The bearing sleeve of an engine stand sits across the top of a post, and the engine's weight in front tries to lift the sleeve's rear end off it. A part is needed at the back to hold it down. Taking the sleeve's axis as datum, the sleeve is 76 mm across and projects 6 mm behind the post's rear face. The post is a steel tube, 50 mm wide and 70 mm deep, with its top edge 30 mm below the axis. Should the weld between sleeve and post carry nothing, the pull at the rear is about 50 kN. Everything is steel and is painted afterwards. 10,000 a year.

A flat plate in S355, welded round the sleeve and down the post, takes the pull in its own plane. At 6 mm thick it lies flush with the sleeve's end, so nothing sticks out behind.

Its upper part is a 90 mm disc with a 76.3 mm hole, which slips over the sleeve and leaves a ring 6.85 mm wide. That is more than the thickness, so hole and outline can be punched from strip.

From the disc the sides run down at 16 degrees, tangent to it, to a tail 80 mm below the axis. The tail overlaps the post by 50 mm for its welds and narrows to 48 mm, inside the post's width. Just under the sleeve the plate is 72 mm wide, so the full pull gives 50,000/(72 x 6) = 116 MPa there. The worst place is higher, at the post's top edge, where the hole leaves only 14.6 mm of plate on each side: 50,000/(2 x 14.6 x 6) = 285 MPa, still below the 355 MPa at which the steel yields. Level with the axis the ring could not take the full pull, which would give 50,000/(2 x 6.85 x 6) = 608 MPa, so the weld must run down both sides of the sleeve as far as the post. The two lower corners are rounded to 3 mm, which spares the die and the hands.

The part in FreeCAD (millimetres):

```python
"""Tie plate. Ties the sleeve's rear end down to the back of the post."""

from math import cos, radians, sin, tan

import FreeCAD as App
import Part
from FreeCAD import Vector

SHEET_T, CORNER_R = 6, 3
TIE_BORE = 76.3
TIE_D, TIE_TAIL, TIE_TAPER = 90, 80, 16

x, y = TIE_D / 2 * cos(radians(TIE_TAPER)), -TIE_D / 2 * sin(radians(TIE_TAPER))
tail = x - (TIE_TAIL + y) * tan(radians(TIE_TAPER))

sides = Part.makePolygon([
    Vector(-x, y, 0),
    Vector(-tail, -TIE_TAIL, 0),
    Vector(tail, -TIE_TAIL, 0),
    Vector(x, y, 0),
])
arc = Part.Arc(Vector(x, y, 0), Vector(0, TIE_D / 2, 0), Vector(-x, y, 0)).toShape()
outline = Part.Wire(sides.Edges + [arc])
plate = Part.Face(outline).extrude(Vector(0, 0, SHEET_T))

# upright edges at the end of the tail
corners = [
    e for e in plate.Edges
    if abs(e.CenterOfMass.y + TIE_TAIL) < 1e-3
    and abs(e.CenterOfMass.z - SHEET_T / 2) < 1e-3
]
plate = plate.makeFillet(CORNER_R, corners)

result = plate.cut(Part.makeCylinder(TIE_BORE / 2, SHEET_T))
Part.show(result)
```
